Three upper corners of a driverless carrier are cut away for a scanner or an antenna, and each needs a guard that takes knocks for the housing without blocking its view. The cut-out runs 112 mm along both 3 mm walls from the corner, and from 352 mm above the ground to the deck at 400; the scanner's housing comes within 9.6 mm of the end wall's outer face, and its optics begin above 411. Behind each wall a tab with two M4 threads, 102 mm from the corner at heights 361 and 386, lies against the wall's inner face. The guard must come off for access to the sensor, and 120 are needed a year.

A plain angle does this: one strip of 2 mm DC01, laser-cut, bent once and powder coated. At this volume there is nothing to gain from a pressing tool.

It is 47 mm high, from 353 to 400, so it covers the lower housing and ends 11 mm below the optics. Each leg stops 1.5 mm short of the wall's edge, which leaves a seam for paint and for the bend's scatter.

The legs lie on the tabs, so a 2 mm sheet beside a 3 mm wall sits 1 mm back from the wall's face and nothing catches on its edges. Its inner face is then 3 mm behind the wall's outer face and leaves 6.6 mm to the housing. The inner bend radius is 3. Two M4 button-head screws a leg, in 4.5 mm holes, hold it from outside. Their domed heads are 2.2 mm high, so they stand 1.2 mm proud of the wall's face.

The model, in CadQuery:

```python
"""Corner guard."""

import cadquery as cq

RIM = 400
SHELL_T = 3
SEAM = 1.5  # gap round a cover
COVER_T = 2
NOTCH = 112
GUARD_FOOT = 352
GUARD_SCREW, GUARD_SCREW_Z = 102, (361, 386)
CLEAR = {3: 3.4, 4: 4.5, 5: 5.5, 6: 6.6, 8: 9, 10: 11, 12: 13.5}

out, leg = COVER_T - SHELL_T, NOTCH - SEAM
inner = 3
outer = inner + COVER_T

guard = (
    cq.Workplane("XY")
    .workplane(offset=GUARD_FOOT + 1)
    .moveTo(-leg, -out)
    .hLineTo(out - outer)
    .tangentArcPoint((outer, outer))
    .vLineTo(leg)
    .hLineTo(out - COVER_T)
    .vLineTo(-out + outer)
    .tangentArcPoint((-inner, -inner))
    .hLineTo(-leg)
    .close()
    .extrude(RIM - GUARD_FOOT - 1)
)

for plane, x in (("XZ", -GUARD_SCREW), ("YZ", GUARD_SCREW)):
    bores = (
        cq.Workplane(plane)
        .pushPoints([(x, z) for z in GUARD_SCREW_Z])
        .circle(CLEAR[4] / 2)
        .extrude(-SHELL_T)
    )
    guard = guard.cut(bores)

result = guard
```
